In a position sensor that resolves 0.001 mm, a small reader is pressed on a sliding scale by a 0.4 N coil and must follow its surface by about 0.1 mm, yet stay put along and across the travel against some 0.08 N of friction. With y along the travel and the origin at the frame's middle, the frame offers two M1.6 screws at x ±10.5, y 11.3 mm and two 1.2 mm pins at x ±10.5, y 8.3 mm, on shelves that end at about y 6.3; the reader's carrier has 1.7 mm screws at x ±10.5, y −5 mm, in bosses 3.6 mm across, level with the shelves. Fifty thousand of these suspensions are needed a year.

The suspension must be soft in one direction and stiff in the other two, without any play, which a flat strip gives and a hinge does not. It is stamped from stainless spring steel 301, 0.1 mm thick, and stays flat.

Two arms, 1.2 mm wide, run along the travel from the frame's shelves to the carrier. With 9.5 mm free between the clamped faces and both ends kept parallel, the pair has a rate of about 0.5 N/mm, so 0.1 mm of movement changes the 0.4 N load by about 0.05 N. Pulled lengthwise, they have about 4,800 N/mm, and 0.08 N of friction moves the reader by 0.02 µm.

A 4 mm crossbar joins the arms, so their spacing is set by the die. The 1.3 mm pin holes locate the part, while the 1.9 mm screw holes only clamp. Round pads, 4 mm across, spread the clamping at the carrier.

The part in CadQuery (millimetres):

```python
"""Leaf spring."""

import cadquery as cq

LEAF_T = 0.1
LEAF_ARM = 1.2
LEAF_X = 10.5
LEAF_SCREW_Y = 11.3
LEAF_PIN_Y = 8.3
LEAF_PIN_D = 1.2
EAR_Y = -5
LEAF_SCREWS, LEAF_PINS, EARS = ([(-LEAF_X, y), (LEAF_X, y)] for y in (LEAF_SCREW_Y, LEAF_PIN_Y, EAR_Y))

bridge = cq.Workplane("XY").center(0, LEAF_SCREW_Y).slot2D(2 * LEAF_X + 4, 4).extrude(LEAF_T)
arms = (
    cq.Workplane("XY")
    .pushPoints([(x, (LEAF_SCREW_Y + y) / 2) for x, y in EARS])
    .rect(LEAF_ARM, LEAF_SCREW_Y - EAR_Y)
    .extrude(LEAF_T)
)
ears = cq.Workplane("XY").pushPoints(EARS).circle(2).extrude(LEAF_T)
pin_lugs = (
    cq.Workplane("XY")
    .pushPoints([(x, (LEAF_SCREW_Y + y) / 2) for x, y in LEAF_PINS])
    .slot2D(LEAF_SCREW_Y - LEAF_PIN_Y + 3.6, 3.6, 90)
    .extrude(LEAF_T)
)

leaf = (
    bridge.union(arms)
    .union(ears)
    .union(pin_lugs)
    .faces(">Z")
    .workplane(origin=(0, 0, LEAF_T))
    .pushPoints(LEAF_SCREWS + EARS)
    .hole(2 * 0.95)
    .pushPoints(LEAF_PINS)
    .hole(LEAF_PIN_D + 2 * 0.05)
)

result = leaf
```
